Keep spray out of the neck between the washing drone and its tilting head. Inside are air bellows, a pivot and wires.

Datum: top of the head's plate, X forward, Z up, mm. The lower collar is an oval 152 × 104 with 42 corner radii, centred at x = 0 and 6 high. The upper rim is an oval 132 × 92 with 36 radii, centred at x = 5. It starts at z = 83 with a 1.2 high bead, above which it steps in by 0.6 all round for a tie. At z = 89 a shoulder follows, which stands out 2.85 beyond the bead all round.

The head turns about a cross axis at x = 5, z = 47, from 20° nose up to 40° nose down. Pin heads at the pivot reach y = ±45. Bellows 56 in diameter stand at x = −32.5 and 42.5. The cover must add little torque, and the workshop must be able to open the neck from above. 200 a year, in sun and detergent.

At 40° nose down the front edges of collar and rim are about 119 mm apart in a straight line, while at rest only 77 mm of height is free. A plain sleeve would have to stretch by half and load the drive. I therefore use coated stretch cloth, 0.7 mm thick, heat-set over a form into 12 pleats. They hold about 138 mm of cloth.

At the rear the same movement closes the gap to about 27 mm. The pleats' 24 layers stack to 17 mm, so they still fit.

Each pleat is 4.2 mm deep with a soft fold instead of a sharp crease, which spares the coating. Near the foot the sleeve draws in a little, but at the pivot it stays outside the pin heads. The lower cuff is 6 mm high, fits the collar and is glued to it. The upper cuff follows the rim's bead and step, so a tie can hold it there and be cut to open the neck.

CAD program (build123d, mm):

```python
"""Boot."""

from build123d import *

PIVOT_X = 5
NECK_HALF = 47
NECK_TOP, NECK_FOOT = (132, 92, 36), (152, 104, 42)  # ovals: length, width, radius
NECK_RIM = 11
BOOT_T = 0.7
BOOT_LAP = 6
PLEATS, PLEAT_DEPTH = 12, 4.2  # 138 mm of cloth, where 40 degrees nose down asks 119 in a straight line, and about 123 round the front bellows
CREASE = ((-1, 0.45), (-0.4, 0), (0.4, 0), (1, 0.45))  # a soft fold: height from its middle, and distance from its crown
TIE_BEAD, TIE_GROOVE = 1.2, 0.6  # the tie draws the boot into a groove behind the rim's edge


def shifted(points, by, closed=False):
    """A polyline moved sideways to its left, with mitred corners."""
    normal = lambda a, b: Vector(a[1] - b[1], b[0] - a[0]).normalized()
    ends = [normal(a, b) for a, b in zip(points, [*points[1:], points[0]])]
    pairs = zip([ends[-1], *ends], ends) if closed else zip([ends[0], *ends[:-1]], [*ends[:-1], ends[-2]])
    return [tuple(Vector(*p) + (a + b) * (by / (1 + a.dot(b))))[:2] for p, (a, b) in zip(points, pairs)]


def rounded(points, radius, z=0):
    face = Face(Wire.make_polygon([(x, y, z) for x, y in points]))
    return face.fillet_2d(radius, face.vertices())


def whole(half):
    return [*half, *((x, -y) for x, y in half[::-1])]


def plan(half, radius, inset=0, z=0):
    return rounded(shifted(whole(half), inset, True), max(radius - inset, 2), z)


def oval(size, grow=0, x=0, z=0):
    return plan(((x + size[0] / 2, size[1] / 2), (x - size[0] / 2, size[1] / 2)), size[2], -grow, z)


def boot_body(grow, past=0):
    """The pleated cloth sleeve's shape, from the head's collar up to the neck plate. Its profile is (z, growth)."""
    top, count = 2 * NECK_HALF - NECK_RIM, 2 * PLEATS
    waist = lambda t: 1 - 4.5 * (1 - t)  # clear of the bellows
    pleats = [(BOOT_LAP + (top - BOOT_LAP) * k / count + z, waist(k / count) + (PLEAT_DEPTH - back if k % 2 else back)) for k in range(1, count) for z, back in CREASE]
    cuff = [*[(top + z, back) for z, back in CREASE[:2]], (top + TIE_BEAD, 0), (top + TIE_BEAD + TIE_GROOVE, -TIE_GROOVE), (top + BOOT_LAP + past, -TIE_GROOVE)]
    rings = [(min(max((z - BOOT_LAP) / (top - BOOT_LAP - 2), 0), 1), z, more) for z, more in shifted([(-past, 0), (BOOT_LAP, 0), *pleats, *cuff], grow)]
    return Solid.make_loft([oval([a + (b - a) * t for a, b in zip(NECK_FOOT, NECK_TOP)], more, PIVOT_X * t, z).outer_wire() for t, z, more in rings], True)


with BuildPart() as boot:
    add(boot_body(BOOT_T + 0.03))
    add(boot_body(0.03, 1), mode=Mode.SUBTRACT)

result = boot.part
```
